A sprung wheel arm on our serving robot needs something to end its swing in both directions. Measure down from the underside of the chassis plate, which is 6.35 mm thick and has an M6 thread at this spot.

The arm's nose is 10 mm thick and lies 13 to 23 mm down at rest. It has a slot 13 mm wide and 22 mm long, through which your part passes. The nose turns about an axis 42 mm behind yours and 28 mm down, and must stop at 9° either way. It lands on two rubber buffers, 28 mm across, 4 mm thick and bored 11.5 mm, one above the nose and one below; your part holds both. The hardest landing is about 400 N, on the lower one. It hangs close to a wet floor, and a dealer must be able to take it off from below. Yearly need: 600.

A flanged sleeve does both jobs, so I turn it from aluminium bar, and one long M6 screw holds it to the plate from below through a 6.6 mm bore.

The shank is 12 mm. That leaves 0.5 mm on each side in the nose's slot, and stretches the buffers' 11.5 mm bores enough to keep them in place. The length follows from the swing. The nose meets a buffer at its far edge, 56 mm from the pivot, where 9° means about 9 mm. That brings its underside there to 31.8 mm down. I put the lower buffer's face at 31.5 mm, so the nose touches at 8.7° and the rubber gives the last 0.3 mm; with 4 mm of rubber and a 2.5 mm head the post comes to 38 mm.

The head is 28 mm across and backs the whole buffer. If 400 N lands on one side of it, about 7 mm out from the shank, its root sees roughly 150 MPa, which this alloy bears. A 0.5 mm chamfer on the free end helps the buffers on.

CAD program (FreeCAD, mm):

```python
"""Guide post. Holds a buffer under the plate and one on its head. Drawn upside down: the head's face is at z = 0, and the end that meets the plate at z = -38."""

import FreeCAD as App
import Part
from FreeCAD import Vector

CLEAR = {3: 3.4, 4: 4.5, 5: 5.5, 6: 6.6}  # clearance holes
LEAD_IN = 0.5
POST_D = 12
POST_L = 38
POST_HEAD_T = 2.5
BUFFER_D = 28

post = Part.makeCylinder(POST_D / 2, POST_L, Vector(0, 0, -POST_L))
end = [e for e in post.Edges if abs(e.CenterOfMass.z + POST_L) < 1e-3]
post = post.makeChamfer(LEAD_IN, end)
head = Part.makeCylinder(BUFFER_D / 2, POST_HEAD_T, Vector(0, 0, -POST_HEAD_T))
post = post.fuse(head).removeSplitter()
post = post.cut(Part.makeCylinder(CLEAR[6] / 2, POST_L + 2, Vector(0, 0, -POST_L - 1)))

result = post
Part.show(result)
```
